Two gripper jaws move 2.1 mm each way in opposite directions, with faces 0.4 mm apart and one 90-degree track between them for crossed rollers 2 mm in diameter and 1.5 long. From the centre of that track, a drive blade 6.8 mm wide moves up and down through the gap and reaches 4.8 below the track, and each jaw has a recess for it, 11.5 mm wide, where the track is missing. The jaws end 14.3 mm from their own centres and their undersides lie 6 below the track; the rollers on both sides of the blade have to be held in place as one set, 6,000 sets a year.

Since the jaws move equally and oppositely, these rollers spin on the spot and their cage stands still. It can therefore be located by the blade, which never moves sideways.

I stamp it from 0.15 mm brass as a U that passes under the blade. The notch is 7 mm wide and its floor lies 4.95 below the track's centre, so it clears the blade by 0.1 mm at each side and 0.15 at its lowest point. The strip below ends 5.8 mm under the track, still above the jaws' undersides.

The recess edges come out to 5.75 + 2.1 = 7.85 mm, so the first roller on each side sits at 8.1 and the second at 10.7. With a length of 24.4 mm the cage ends at 12.2, which is also where a jaw ends when it is fully withdrawn.

Shoulders hold each roller's sides, and two bent tabs its ends and its 45-degree lean.

The model, in CadQuery:

```python
"""Middle cage, drawn flat: x runs along the track, y points up in the gripper, and the track's centre is at x = y = 0."""

import math
import cadquery as cq

MIDDLE_XS = (8.1, 10.7)         # on each side of the blade
MIDDLE_SPOTS = sorted((side * x, 0, lean) for side in (-1, 1) for x, lean in zip(MIDDLE_XS, (1, -1)))
CAGE_T = 0.15
CAGE_H = 4.2                    # for one row
CAGE_R = 0.4
WINDOW_HALF = 1.05              # from the roller's centre, as are the following
WINDOW_SHOULDER = (0.7, 1.15)   # where it starts and ends
WINDOW_R = 0.3                  # at a shoulder's start
TAB_W = 0.5
TAB_SLIT = 0.3
TAB_SLIT_END = 1.6
TAB_ROOT = 1.3                  # where the bend starts
TAB_TIP = 0.2                   # in the flat; bent, each tab reaches past the roller's axis, so that the roller keeps its lean
TAB_ANGLE = 45
TAB_R = 0.15
BEND_K = 0.38
MIDDLE_CAGE_L = 24.4
YOKE_W = 10.4                   # the cage passes under the blade, which keeps it centred
YOKE_DROP = 5.8
NOTCH_W = 7
NOTCH_DROP = 4.95


def window_corners():
    """The corners (x, y) of a roller's window, without its tabs."""
    slit = TAB_W / 2 + TAB_SLIT
    quarter = [(WINDOW_HALF, WINDOW_SHOULDER[0]), (slit, WINDOW_SHOULDER[1]), (slit, TAB_SLIT_END)]
    half = quarter + [(-x, y) for x, y in quarter[::-1]]
    return half + [(-x, -y) for x, y in half]


def bend_allowance(angle):
    return math.radians(angle) * (TAB_R + BEND_K * CAGE_T)


def cage_tab(root, angle):
    """The tab at +y of a window, from its slits' end, bent up at root; z = 0 is the middle of the strip."""
    straight = root - bend_allowance(angle) - TAB_TIP
    inner, outer = TAB_R, TAB_R + CAGE_T

    def bent(radius, turn, along=0):
        """The point (y, z) at a radius of the bend after a turn, then straight along."""
        a = math.radians(turn)
        return (
            root - radius * math.sin(a) - along * math.cos(a),
            TAB_R + CAGE_T / 2 - radius * math.cos(a) + along * math.sin(a),
        )

    return (
        cq.Workplane("YZ", origin=(-TAB_W / 2, 0, 0))
        .moveTo(TAB_SLIT_END, -CAGE_T / 2)
        .lineTo(root, -CAGE_T / 2)
        .threePointArc(bent(outer, angle / 2), bent(outer, angle))
        .lineTo(*bent(outer, angle, straight))
        .lineTo(*bent(inner, angle, straight))
        .lineTo(*bent(inner, angle))
        .threePointArc(bent(inner, angle / 2), (root, CAGE_T / 2))
        .lineTo(TAB_SLIT_END, CAGE_T / 2)
        .close()
        .extrude(TAB_W)
    )


def middle_cage_corners():
    half = [(NOTCH_W / 2, -NOTCH_DROP), (NOTCH_W / 2, CAGE_H / 2), (MIDDLE_CAGE_L / 2, CAGE_H / 2), (MIDDLE_CAGE_L / 2, -CAGE_H / 2), (YOKE_W / 2, -CAGE_H / 2), (YOKE_W / 2, -YOKE_DROP)]
    return half[::-1] + [(-x, y) for x, y in half]


window = (
    cq.Workplane("XY")
    .polyline(window_corners())
    .close()
    .extrude(CAGE_T)
    .edges("|Z and (<X or >X)")
    .fillet(WINDOW_R)
)
upper = cage_tab(TAB_ROOT, TAB_ANGLE)
lower = upper.rotate((0, 0, 0), (1, 0, 0), 180)

cage = (
    cq.Workplane("XY")
    .polyline(middle_cage_corners())
    .close()
    .extrude(CAGE_T)
    .edges("|Z")
    .fillet(CAGE_R)
)
for x, y, lean in MIDDLE_SPOTS:
    cage = cage.cut(window.translate((x, y, 0)))
    for tab in (upper, lower):
        cage = cage.union(tab.rotate((0, 0, 0), (0, 0, 1), 90 - 90 * lean).translate((x, y, CAGE_T / 2)))

result = cage
```
